- Lifts a quarter of an 87 g toy quadcopter; turns counter-clockwise seen from above.
- Wanted: 22 g of thrust at 7,000 rpm for about 2 mN m, and 32 g at 8,500 rpm. The drive gives 3.3 mN m at most.
- Datum: rotor axis at the tip of the drive's adapter; z up, in mm.
- Adapter: 4.2 round with three flats 1.6 from the axis at its tip, widening by 0.5 degrees a side downward. A 1.4 x 4 tapping screw enters it from above; the head is 2.7 across and 1.15 high, and 3 of its length should bite.
- Below: a fixed motor cover, top at z -8.5.
- Around: the next rotors turn 106 away at the same height. The guard's rim begins at radius 56.
- It will hit furniture and must survive it.
- 400,000 a year.

Hover power falls as the disc grows, so the propeller should be as large as its neighbours allow. At 94 mm across it leaves 12 mm to the next tips and 9 mm to the guard's rim.

Two blades balance each other and mould simply. Each is widest, about 14 mm, near radius 12 and narrows to about 9 mm at radius 43. Its angle falls from 33 degrees near the hub to 16 at the tip, because the outer part moves faster through the air. Thickness drops from 1.3 mm at the root to 0.8 mm outboard. Thrust at this size is an estimate, to be tested.

The hub is 6.7 mm across. Its bore copies the adapter's three flats with 0.1 mm of play and has a lead-in below, so the flats take the torque. A 1 mm web rests under the screw's head, which is sunk in a 3 mm well.

Polypropylene bends on impact where a stiffer plastic would chip.

CAD program (CadQuery, mm):

```python
"""Propeller CCW. Z is the rotor axis, pointing up; the adapter's tip, the brief's datum, lies at z = 83."""

import math
import cadquery as cq

WALL = 1
DRAFT = 1.0
PLAY = 0.1
CLEARANCE = 1.6
HEAD_WELL = 3
ADAPTER_D = 4.2
ADAPTER_FLAT_R = 1.6
ADAPTER_TOP = 83
CCW_FLATS = 3
HUB_D, HUB_Z, HUB_TOP, HUB_EDGE = 6.7, 75, 85.8, 0.8
BLADE = ((2.4, 3.4, 36, 1.4, 84.2, 1.3), (4.5, 7.5, 33, 2.3, 85, 1.2), (8, 12.5, 27, 3, 85.2, 1), (12, 14.4, 24, 3.3, 85.2, 0.9), (22, 12.8, 20, 3.5, 85.1, 0.85), (33, 11, 18, 3.5, 85, 0.8),
         (43, 9.3, 16, 3.5, 84.8, 0.8), (45.6, 7.4, 16, 3.4, 84.8, 0.8), (46.9, 2.8, 16, 2.9, 84.6, 0.8))
CAMBER = 0.05
HALF_OVAL = ((0, 1), (1.016, 1), (1.016, 1), (1.016, 0.6), (1.016, -0.6), (1.016, -1), (1.016, -1), (0, -1))  # poles of half a full oval
BOW = (0, 0, 1.3, 1, 1, 1.3, 0, 0)  # how far camber draws each of them down
STEPS = 8  # loft steps in each span of a blade


def lean(height, degrees=DRAFT):
    return height * math.tan(math.radians(degrees))


def pin(d, root, tip, draft=DRAFT):
    """A drafted round, d across at the height tip and wider toward root."""
    length = abs(tip - root)
    return cq.Workplane(obj=cq.Solid.makeCone(d / 2 + lean(length, draft), d / 2, length, cq.Vector(0, 0, root), cq.Vector(0, 0, tip - root)))


def pad(x, y, length, width, root, tip, draft=DRAFT):
    """A drafted block, length by width at the height tip and larger toward root."""
    grow = lean(abs(tip - root), draft)
    return (
        cq.Workplane("XY", origin=(x, y, root))
        .rect(length + 2 * grow, width + 2 * grow)
        .workplane(offset=tip - root)
        .rect(length, width)
        .loft(ruled=True)
    )


def oval(centre, across, up, width, height, camber=0):
    """The full oval section of a blade, as the poles of its two halves."""
    return [[centre + across * (side * a * width / 2) + up * (side * b * height / 2 - camber * width * bow) for (a, b), bow in zip(HALF_OVAL, BOW)] for side in (1, -1)]


def span(start, middle, end):
    """One span of a blade: it leaves start toward middle and arrives at end from there."""
    wires = []
    for i in range(STEPS + 1):
        t = i / STEPS
        halves = [[p * (1 - t) ** 2 + q * (2 * t * (1 - t)) + r * t**2 for p, q, r in zip(*half)] for half in zip(start, middle, end)]
        wires.append(cq.Wire.assembleEdges([cq.Edge.makeBezier(poles) for poles in halves]))
    return cq.Workplane(obj=cq.Solid.makeLoft(wires))


def bar(sections):
    """A loft from the first section to the last, which passes midway between the others and rounds each of them off like a corner."""
    joints = [sections[0], *([[(p + q) * 0.5 for p, q in zip(*pair)] for pair in zip(a, b)] for a, b in zip(sections[1:-2], sections[2:-1])), sections[-1]]
    spans = [span(*row) for row in zip(joints, sections[1:-1], joints[1:])]
    body = spans[0]
    for piece in spans[1:]:
        body = body.union(piece, tol=1e-5)
    return body


def flatted(flats, root, tip, play=0):
    """The adapter's section: round, with this many flats."""
    spigot = pin(ADAPTER_D + play, root, tip, 0.5)
    flat = pad(ADAPTER_FLAT_R + play / 2 + 1, 0, 2, ADAPTER_D, root, tip, -0.5)
    for i in range(flats):
        spigot = spigot.cut(flat.rotate((0, 0, 0), (0, 0, 1), (180 + 360 * i) / flats))
    return spigot


def blade_frame(radius, chord, pitch, ahead, z):
    """The middle of a blade's section, and the directions of its chord and of its thickness."""
    along = cq.Vector(0, math.cos(math.radians(pitch)), math.sin(math.radians(pitch)))
    up = cq.Vector(0, -along.z, along.y)
    return cq.Vector(radius, ahead, z) - along * (chord / 2) + up * (CAMBER * chord), along, up


blade = bar([oval(*blade_frame(*row[:5]), row[1], row[5], CAMBER) for row in BLADE])
hub = pin(HUB_D, HUB_TOP, HUB_Z, 0.6).edges(">Z").fillet(HUB_EDGE)

result = (
    hub.union(blade)
    .union(blade.rotate((0, 0, 0), (0, 0, 1), 180))
    .cut(flatted(CCW_FLATS, HUB_Z, ADAPTER_TOP, PLAY))
    .cut(pin(ADAPTER_D, HUB_Z, HUB_Z + 0.5, 35))  # lead-in
    .copyWorkplane(cq.Workplane("XY", origin=(0, 0, HUB_TOP)))
    .cboreHole(CLEARANCE, HEAD_WELL, HUB_TOP - ADAPTER_TOP - WALL, HUB_TOP - ADAPTER_TOP)
)
```
